A push-and-turn shaft must not come out when someone pulls its knob with 80 N. This part stops it.

Heights are from the circuit board. The aluminium shaft has a 3.45 mm journal with a groove, 2.7 mm in diameter, from 5.9 to 6.4. Below the groove is a collar of 3.45 mm, 0.4 mm high, and then a thinner spindle. The journal runs in a 3.5 mm bore in zinc. The bore opens downward at 6.3 into a recess 5.3 mm across, and the recess at 5.7 into a chamber 9.1 mm across. With the shaft at rest, the part should bear on the zinc face at 6.3 and on the groove's lower wall.

The shaft goes in from above first, so the part can only come from below, over the collar. Until the switch is fitted under it, the shaft can be pushed down 0.7 mm from rest, where its shoulder meets the zinc. It turns with the shaft, moves down 0.5 mm at each press, and is pressed against the zinc with about 1 N at rest. Yearly quantity: 1,000,000.

The ring has to pass a 3.45 mm collar and then sit in a 2.7 mm groove. A snap ring would need to spring open that far at a very small size. I make a soft ring instead, and close it once.

It is blanked as an open C with a 3.55 mm bore, spanning about 278°. It slips over the collar and is squeezed into the groove, where it spans 345°. This is done with the shaft pushed down 0.7 mm, so that the ring lies from 5.2 to 5.6, in the open chamber. Inside the recess the open ring, 5.15 mm across, would leave the jaws less than 0.1 mm a side. The material is annealed 304 stainless strip, because hard strip would spring open again. It is drawn closed.

The section is 0.8 mm wide and 0.4 mm thick. The thickness fills the height from the groove's lower wall at 5.9 to the zinc at 6.3. Closed, the ring is 4.3 mm across. It overlaps the bore's edge by 0.4 mm and the collar by 0.37 mm, and clears the recess by 0.5 mm all round. At 80 N the shear is 80 / (π x 3.5 x 0.4 x 345/360) = 19 MPa. Tumbling takes off the burr that would scrape the zinc.

CAD program (FreeCAD, mm):

```python
"""Retaining ring, closed. Its lower face is at z = 0, which is 5.9 above the board with the shaft at rest."""

import FreeCAD as App
import Part
from FreeCAD import Vector

GROOVE_D = 2.7
RING_W = 0.8
RING_T = 0.4
RING_ARC = 345


def ring_arc(bore):
    """The degrees that the retaining ring spans when it is bent to this bore."""
    return RING_ARC * (GROOVE_D + RING_W) / (bore + RING_W)


bore = GROOVE_D

section = Part.Face(Part.makePolygon([
    Vector(bore / 2, 0, 0),
    Vector(bore / 2, 0, RING_T),
    Vector(bore / 2 + RING_W, 0, RING_T),
    Vector(bore / 2 + RING_W, 0, 0),
    Vector(bore / 2, 0, 0),
]))
ring = section.revolve(Vector(0, 0, 0), Vector(0, 0, 1), ring_arc(bore))
ring.rotate(Vector(0, 0, 0), Vector(0, 0, 1), -ring_arc(bore) / 2)

result = ring
Part.show(result)
```
